The battery bay in a toy's curved back needs a door that opens only with a tool and keeps its screw. Datum: the middle of the opening's lower edge, x across to the left as seen from outside, y up the opening, z outward from the face of a bar that holds an M2 nut at y = 29.4. The opening is 49 mm wide and 35 mm high at the middle, 32 mm at its sides; the skin is 2 mm thick and lies at about z = 6.2 at mid-height, 5.5 at the lower edge, 5.0 at the middle of the upper edge and 4.3 at the upper corners. The cell fills x = -24 to 8 and y = 5.5 to 25.5; foam on it reaches z = 5.3 and wants a squeeze of about 0.8 mm. A connector beside it starts at x = 12.5 and must not be struck by the cell. A bay wall ends at y = 3.9 to 5.1, z = 2.3 at the sides and 2.0 in the middle. The screw has a 1.4 mm neck under its head. The door takes a 90 N pull at its middle. 100,000 a year.

One screw is quickest for the parent, so the lower edge hooks in and only the top is screwed. The door is moulded ABS, 1.7 mm thick, and has a 0.15 mm gap all round. It follows the skin both up the back and across, where the skin is crowned: if it ran straight across, its upper corners would stand about 0.6 mm proud and the middle of its upper edge would lie 0.3 mm low. So its outer and inner faces are lofted from side to side through the back's outlines at the middle and at 15 and 30 mm to either side. The screw's boss runs 4.7 mm out from the nut's bar to meet them; at 4.2 mm its lower side would stop about 0.2 mm short.

The hook is a tongue 10 mm wide and 1.15 mm thick that reaches 1.65 mm behind the shell. At half the pull, 45 N about 1 mm from its root, it bends with some 20 MPa.

The screw's boss reaches in to the nut's bar and seats flat on it, so tightening doesn't bow the door. Its hole is 1.6 mm: the M2 thread is driven through once, and then the neck turns freely and the screw can't drop out. The head sits in a 4.4 mm recess.

A cross rib lands on the bay wall and stops the door from being pushed in. A second rib, 1.2 mm thick, stands between cell and connector. The skin itself squeezes the foam.

CAD program (CadQuery, mm):

```python
"""Cell door.

The origin is the middle of the toy's axle, not the brief's datum: x is the same, y is the brief's y + 8,
and z is -22 less the brief's z, so that it points into the toy. The hip is the toy's curved back.
"""

import math
import cadquery as cq

WALL = 2.0
RIB = 1.2
DRAFT = 1.0
RIB_DRAFT = 0.6
SHUT_OFF = 3.5  # the lean of an edge at which the halves of a mould shut on each other
BELLY_AT = (-0.5, 1)
BELLY_R = 27
BELLY_X = 29.5
HIP_ANGLE = 56
HIP_X = 37
HIP_BORDER = 3.4
HIP_CROWN, HIP_SHOULDER = 5, 8  # the back bulges, and the hip runs on inside the head
PANEL_AT = 22
PANEL_A = 42
PANEL_B = 24.6
CELL_SIZE = (32, 20, 6)
CELL_X = -8
CELL_AT = (23.5, -21.8)
DOOR_FROM, DOOR_TO, DOOR_X, DOOR_THICK, DOOR_SEAT, DOOR_SCREW, DOOR_BOSS_D, NUT_BAR = 8, 43, 24.5, 1.7, -24.3, 37.4, 6.6, (-22, -17.6)
DOOR_GAP = 0.15  # all round it
DOOR_HOLE = 1.6


def slope(angle):
    return math.tan(math.radians(angle))


def polar(radius, angle, about=(0, 0)):
    return about[0] + radius * math.cos(math.radians(angle)), about[1] + radius * math.sin(math.radians(angle))


def hip(along, across):
    """(y, z) of a place on the hip, along its axis and across it."""
    return polar(across, HIP_ANGLE + 90, polar(along, HIP_ANGLE))


CELL_FLOOR, CELL_WALLS = CELL_AT[1] + CELL_SIZE[2] / 2 + 0.2, [CELL_AT[0] + way * (CELL_SIZE[1] / 2 + 0.4) for way in (-1, 1)]
HIP_SIDE = cq.Plane(origin=(0, 0, 0), xDir=(0, *polar(1, -HIP_ANGLE)), normal=(1, 0, 0))  # the toy's side view, in the hip's frame


def egg(x, inset, offset=0):
    """The side outline of belly and hip at x, drawn at that offset in the hip's frame."""
    grow, bulge = (BELLY_X - x) * slope(DRAFT * 0.75) - inset, HIP_CROWN * (1 - (x / HIP_X) ** 2)
    points = []
    for angle in range(-90, 106, 15):
        c, s = polar(1, angle)
        way = cq.Vector(c / PANEL_A, s / PANEL_B).normalized()
        shoulder = HIP_SHOULDER * math.sin(math.radians(min(max(angle - 25, 0) * 1.3, 90))) ** 2
        out = HIP_BORDER + grow + shoulder + bulge * max(c, 0) ** 1.5
        points.append(hip(PANEL_AT + PANEL_A * c + way.x * out, PANEL_B * s + way.y * out))
    back, front = HIP_ANGLE - 100, 175
    ends = [polar(BELLY_R + grow, angle, BELLY_AT) for angle in (front, -90, back)]
    ways = [polar(11.5, angle + 90) for angle in (back, front)]
    return (
        cq.Workplane(HIP_SIDE)
        .workplane(offset=offset)
        .spline(
            [ends[2], *points, ends[0]],
            tangents=ways,
            parameters=[-2.3, *range(len(points)), len(points) + 1],
            scale=False,
        )
        .threePointArc(ends[1], ends[2])
        .close()
    )


def peg(at, diameter, tip, root, draft=RIB_DRAFT):
    """A round peg, boss or core pin along z, which has that diameter at its tip and is wider at its root."""
    place, way = cq.Vector(*at, tip), cq.Vector(0, 0, root - tip)
    length, radius = abs(root - tip), diameter / 2
    if draft:
        return cq.Solid.makeCone(radius, radius + length * slope(draft), length, place, way)
    return cq.Solid.makeCylinder(radius, length, place, way)


def door_plate():
    """The door's part of the hip's skin, in the hip's frame; it is crowned across, as the skin is."""
    outside, inside = (
        cq.Solid.makeLoft([egg(abs(x), inset, x).val() for x in range(-30, 31, 15)]) for inset in (0, DOOR_THICK)
    )
    block = cq.Workplane(origin=(0, (DOOR_FROM + DOOR_TO) / 2, CELL_AT[1])).box(2 * DOOR_X, DOOR_TO - DOOR_FROM, 30)
    return cq.Workplane(obj=outside).intersect(block).cut(cq.Workplane(obj=inside))


def door_band(outer, inner, start, end, half):
    """A narrow strip of the hip's wall between two depths under its skin, in the hip's frame; it runs straight across."""
    block = cq.Workplane(origin=(0, (start + end) / 2, CELL_AT[1])).box(3 * half, end - start, 30)
    return (
        egg(half / 2, outer)
        .extrude(half)
        .cut(egg(half / 2, inner).extrude(half))
        .intersect(block)
        .mirror("YZ", union=True)
    )


DOOR_HEAD = NUT_BAR[0] - 1.6


def door_outline():
    """The door narrows toward the sides, as its opening does."""
    start, end, half, lean = DOOR_FROM + DOOR_GAP, DOOR_TO - DOOR_GAP, DOOR_X - DOOR_GAP, DOOR_X * slope(SHUT_OFF)
    return (
        cq.Workplane("XY")
        .polyline([(0, start), (half, start + lean), (half, end - lean), (0, end), (-half, end - lean), (-half, start + lean)])
        .close()
    )


start = DOOR_FROM + DOOR_GAP
seat_rib = cq.Workplane(origin=(0, CELL_WALLS[0] - RIB / 2, DOOR_SEAT - 0.05 - 2.3 / 2)).box(2 * DOOR_X - 3, RIB, 2.3)

# keeps the cell off its plug
spread = 2 * 7.5 * slope(RIB_DRAFT)
cell_rib = (
    cq.Workplane(origin=(CELL_X + CELL_SIZE[0] / 2 + 0.3 + RIB / 2, CELL_AT[0] - 1, CELL_FLOOR - 0.8))
    .rect(RIB, 8)
    .workplane(offset=-7.5)
    .rect(RIB + spread, 8 + spread)
    .loft(combine=True)
)

result = (
    door_plate()
    .union(door_band(1, WALL + 1.4, DOOR_FROM, start + 1.6, 5))
    .intersect(door_outline().extrude(-40))
    .union(door_band(WALL + 0.25, WALL + 1.4, start - 1.8, start + 0.8, 5))
    .union(seat_rib)
    .union(cell_rib)
    .union(cq.Workplane(obj=peg((0, DOOR_SCREW), DOOR_BOSS_D, NUT_BAR[0], NUT_BAR[0] - 4.7)))  # ends within the crowned plate
    .cut(cq.Workplane(obj=peg((0, DOOR_SCREW), 4.4, DOOR_HEAD, -32)))
    .cut(cq.Workplane(obj=peg((0, DOOR_SCREW), DOOR_HOLE, NUT_BAR[0], DOOR_HEAD, 0)))
)
```
